The frame of a massage robot's cart needs a base that joins its four posts to the chassis below. Measured from the middle of the frame, with x forward, the 30 mm square steel tubes stand on 340 by 170 mm and are welded on; four M10 bolts on 240 by 150 mm pass down into the chassis, the rear two through ballast that lies directly beneath. A 7.3 kg toroidal transformer, 162 mm across, is held by one M8 bolt at x = -65, and an M5 earth screw goes in at x = 150. The arm above can put a moment of 204 Nm into the frame in any direction. The piece is lowered through an opening of 396 by 222 mm with 11 mm corners. 100 a year.

This is a flat piece with holes, welded to steel tubes, so I laser-cut it from S235 plate, tap it in a jig and powder-coat it with the frame. At 390 by 216 mm it leaves 10 and 8 mm outside the posts for the weld fillets, and 3 mm all round in the opening.

The thickness follows from the step between post and bolt. Tipped sideways, two posts pull with 204 / 0.17 = 1,200 N, or 600 N each, about 51 mm from the nearest bolt. A strip 60 mm wide and 10 mm thick then sees 30,600 / 1,000 = 31 MPa, which is low for mild steel. Ten millimetres also gives the M8 thread eight full turns, so the transformer needs no nut underneath, where the ballast lies.

The bolt holes are 11 mm. A 10 mm hole under each post drains the tube after washing, before the coat is baked. Powder coat insulates, so both threads are plugged and a 16 mm disc round the earth screw is masked on the upper face before coating: the earth lug must lie on bare steel.

CAD program (CadQuery, mm):

```python
"""Foot plate. The origin lies on its underside, 30 mm behind the middle of the frame, which is at x = 30 here."""

import cadquery as cq

FRAME_X, FOOT_PLATE, FOOT_PLATE_THICK = 30, (390, 216, 8), 10
TRANSFORMER_X = -35
POST_PITCH = (340, 170)
FRAME_BOLTS = (240, 150)
EARTH_AT = (180, 0)
CLEAR = {2: 2.4, 2.5: 2.9, 3: 3.4, 4: 4.5, 5: 5.5, 6: 6.6, 8: 9, 10: 11}

length, width, radius = FOOT_PLATE

result = (
    cq.Workplane("XY", origin=(FRAME_X, 0, 0))
    .box(length, width, FOOT_PLATE_THICK, centered=(True, True, False))
    .edges("|Z")
    .fillet(radius)
    .faces(">Z")
    .workplane(origin=(FRAME_X, 0, 0))
    .rarray(*FRAME_BOLTS, 2, 2)
    .hole(CLEAR[10])
    .faces(">Z")
    .workplane(origin=(FRAME_X, 0, 0))
    .rarray(*POST_PITCH, 2, 2)
    .hole(10)
    .faces(">Z")
    .workplane(origin=(0, 0, 0))
    .pushPoints([(TRANSFORMER_X, 0)])
    .hole(8)
    .faces(">Z")
    .workplane(origin=(0, 0, 0))
    .pushPoints([EARTH_AT])
    .hole(5)
)
```
